- Top rail along the front and the rear of a robot guard; the same piece in both places, 120 a year.
- Runs level between posts 40 mm square, whose facing sides are 1,020 mm apart. Its top should be level with that of their end caps, 3 mm above the posts' sawn ends.
- Toward the inside it holds the edge of a 5 mm roof sheet, over a rubber-like channel 8 mm wide and 12.25 mm deep.
- Downward, the rear one holds a wall sheet in the same kind of channel. The front one holds the post of a door stay, whose place is set at assembly.
- Corner brackets with M6 screws join it to the side rails, on the inner side, and to the posts, below.
- The roof weighs about 4.5 kg and rests on four rails.
- The outer faces are in view and should collect no dust.

The rail needs a groove on two neighbouring sides, and screws that can be placed at assembly. A standard slot 8 profile in 6063-T6, 40 x 40 mm, gives both. I choose the version with two closed faces and turn those up and outward.

The slot is 8.2 mm wide and 12.25 mm deep, so it takes the sheet's channel, or slot nuts for the brackets and the stay post. The roof's load is small: about a quarter of its weight, some 11 N. The front rail also stops the open guard door through the stay. A push of 50 N at the handle, 1,068 mm from the hinge, pulls the stay, whose lever is 89 mm, with 600 N. About 310 N of that bends the rail outward, 190 mm from one post. With a section modulus of about 4,800 mm³ that gives some 10 MPa, and 6063-T6 yields at 170 MPa. The pull also has about 515 N along the slot, where only the clamping of the stay post's M5 screw holds it. That screw must be tightened to 5 N·m: it then clamps with about 5 kN, which at a friction of 0.15 holds 750 N.

The only work is a square saw cut at 1,020 mm, then powder coating. There are no holes, because every fixing clamps in a slot. That makes front and rear rails identical and lets the fitter square the frame before tightening. The cut length matters, since it sets the distance between the posts.

CAD program (FreeCAD, mm):

```python
"""Long guard rail, drawn along z from one sawn end; in the guard +x faces inward and +y down."""

import FreeCAD as App
import Part
from FreeCAD import Vector

CORE = {8: 6.8}


def corners(u, v):
    return [(u, v), (-u, v), (-u, -v), (u, -v)]


TUBE = 40
TUBE_R = 3
WIDTH = 1080
SIDE = WIDTH / 2
POST_X = SIDE - TUBE / 2
PROFILE, SLOT, SLOT_LIP, SLOT_FLOOR = 40, 8.2, 4, 7.75  # slot 8 profile, two faces closed
GUARD_X = (-POST_X, 540)
GUARD_SPAN_X = GUARD_X[1] - GUARD_X[0] - PROFILE


def rounded_bar(side, radius, length, x=0, y=0):
    """A square bar along z, centred on (x, y), with its long edges rounded."""
    bar = Part.makeBox(side, side, length, Vector(x - side / 2, y - side / 2, 0))
    return bar.makeFillet(radius, [e for e in bar.Edges if e.BoundBox.ZLength > length / 2])


def profile_bar(length):
    """Slots on +x and +y, closed faces on -x and -y."""
    half = PROFILE / 2
    cuts = [Part.makeCylinder(CORE[8] / 2, length)]
    cuts += [rounded_bar(6.4, 1, length, x, y) for x, y in corners(15, 15)]
    for turn, roof in ((0, half - SLOT_LIP), (90, half - SLOT_LIP), (180, half - 1.8), (270, half - 1.8)):
        points = [(SLOT_FLOOR, -5), (13, -10), (roof, -10)]
        if turn < 180:
            mouth = half + 0.5
            points += [(roof, -SLOT / 2), (mouth, -SLOT / 2), (mouth, SLOT / 2), (roof, SLOT / 2)]
        points += [(roof, 10), (13, 10), (SLOT_FLOOR, 5)]
        outline = Part.makePolygon([Vector(x, y, 0) for x, y in points + points[:1]])
        chamber = Part.Face(outline).extrude(Vector(0, 0, length))
        cuts.append(chamber.rotated(Vector(0, 0, 0), Vector(0, 0, 1), turn))
    return rounded_bar(PROFILE, TUBE_R, length).cut(cuts)


length = GUARD_SPAN_X

result = profile_bar(length)
Part.show(result)
```
